- Carries a robot's electronics in a closed steel box and passes their 90 W to the box's floor.
- Datum: floor centre, x lengthwise. Room: 604 x 394 mm; ribs at x ±170 leave 338 between them.
- M5 weld studs, 15 mm long, with a flange 6.4 mm across and 0.8 mm high at the foot: (±262,±150), (±68,±84).
- Bushings, 30 mm hexagons: (±217,±125), (−35,−125), (250,−64).
- Modules have two M4 holes in 3 mm ears, fixed by M4 x 8 screws. Centre and pitch:
  - along y: drivers (−90,0), (−45,0), (0,0), (45,0), (90,0), 130; computer (−185,0), 154; inertial unit (252,0), 50
  - along x: converters (−125,−125), 98 and (138,−125), 84; contactor (38,−125), 78; router (−128,125), 104; fuses (0,125), 104; barrier (128,125), 94; relays (169,80), 84 and (169,−80), 74
- Circuit board on M3 posts: (136,±50), (216,±50).
- 60 yearly.

Heat decides the form: one flat plate in full contact with the floor, with no feet or folds. Aluminium 5052 spreads the drivers' heat sideways, so 90 W over 0.56 x 0.33 m is only about 490 W/m² into the steel.

The plate is 560 x 330 mm. The width leaves 4 mm to the ribs on each side, so the wired tray can be let down past them.

At 6 mm it is thick enough to tap. An M4 x 8 screw passes a 3 mm ear and engages 5 mm, without coming out below and lifting the tray off the floor. Thirty M4 holes take the fifteen modules and four M3 holes the board.

Six 42 mm holes clear the bushings' hexagons, which measure 34.6 mm over their corners. The eight stud holes measure 9 mm, which round the studs' 6.4 mm flanges forgives 1.3 mm of error in the welded studs. Holes of 7 mm would forgive only 0.3 mm, and an M5 nut, 8 mm over its flats, would bear on a rim of only 0.5 mm. As the nut doesn't span a 9 mm hole, each gets a thick washer 5.3 x 15 x 2; a thin one would dish. Tray, washer and a 4.7 mm nut take 12.7 mm of the stud's 15. The outline and these holes are laser-cut. The thread holes, drawn at their nominal 4 and 3 mm, are too fine for the laser in 6 mm plate: it only marks them, and they are drilled 3.3 and 2.5 mm and tapped.

CAD program (CadQuery, mm):

```python
"""Tray."""

import cadquery as cq


def grid(xs, ys):
    return [(x, y) for x in xs for y in ys]


def corners(x, y):
    return grid((-x, x), (-y, y))


def moved(points, dx, dy):
    return [(x + dx, y + dy) for x, y in points]


WHEELBASE = 434
MOTOR_Y = 125
TRAY, TRAY_T = (560, 330), 6  # bedded on the box's floor with heat paste
TRAY_STUDS = corners(262, 150) + corners(68, 84)
MOTOR_WAYS, BATTERY_WAY, CHARGE_WAY, WAY_D = corners(WHEELBASE / 2, MOTOR_Y), (-35, -125), (250, -64), 42
WAYS = [*MOTOR_WAYS, BATTERY_WAY, CHARGE_WAY]
MODULES = {  # length, width, height, the way its two ears point, places
    "Servo driver": (32, 116, 95, "y", grid((-90, -45, 0, 45, 90), (0,))),
    "Computer": (110, 140, 52, "y", [(-185, 0)]),
    "Converter 24 V": (84, 56, 32, "x", [(-125, -125)]),
    "Converter 12 V": (70, 50, 28, "x", [(138, -125)]),
    "Contactor": (64, 50, 60, "x", [(38, -125)]),
    "Router": (90, 60, 28, "x", [(-128, 125)]),
    "Fuse block": (90, 50, 36, "x", [(0, 125)]),
    "Safety barrier": (80, 46, 80, "x", [(128, 125)]),
    "Inertial unit": (30, 36, 18, "y", [(252, 0)]),
    "Safety relay": (70, 36, 60, "x", [(169, 80)]),
    "Charge relay": (60, 36, 45, "x", [(169, -80)]),
}
EAR = 7  # from a module's case to its screws
BOARD_X = 176
BOARD_HOLES = corners(40, 50)


def ears(name):
    w, d, h, way, places = MODULES[name]
    return [(s * (w / 2 + EAR), 0) if way == "x" else (0, s * (d / 2 + EAR)) for s in (-1, 1)]


def module_screws():
    return [p for name in MODULES for place in MODULES[name][4] for p in moved(ears(name), *place)]


tray = (
    cq.Workplane("XY")
    .box(*TRAY, TRAY_T, centered=(True, True, False))
    .edges("|Z")
    .fillet(10)
    .faces(">Z")
    .workplane(origin=(0, 0, 0))
    .pushPoints(WAYS)
    .hole(WAY_D)
    .pushPoints(TRAY_STUDS)
    .hole(9)  # round the studs' flanges; thick washers 5.3 x 15 x 2 span them
    .pushPoints(module_screws())
    .hole(4)
    .pushPoints(moved(BOARD_HOLES, BOARD_X, 0))
    .hole(3)
)

result = tray
```
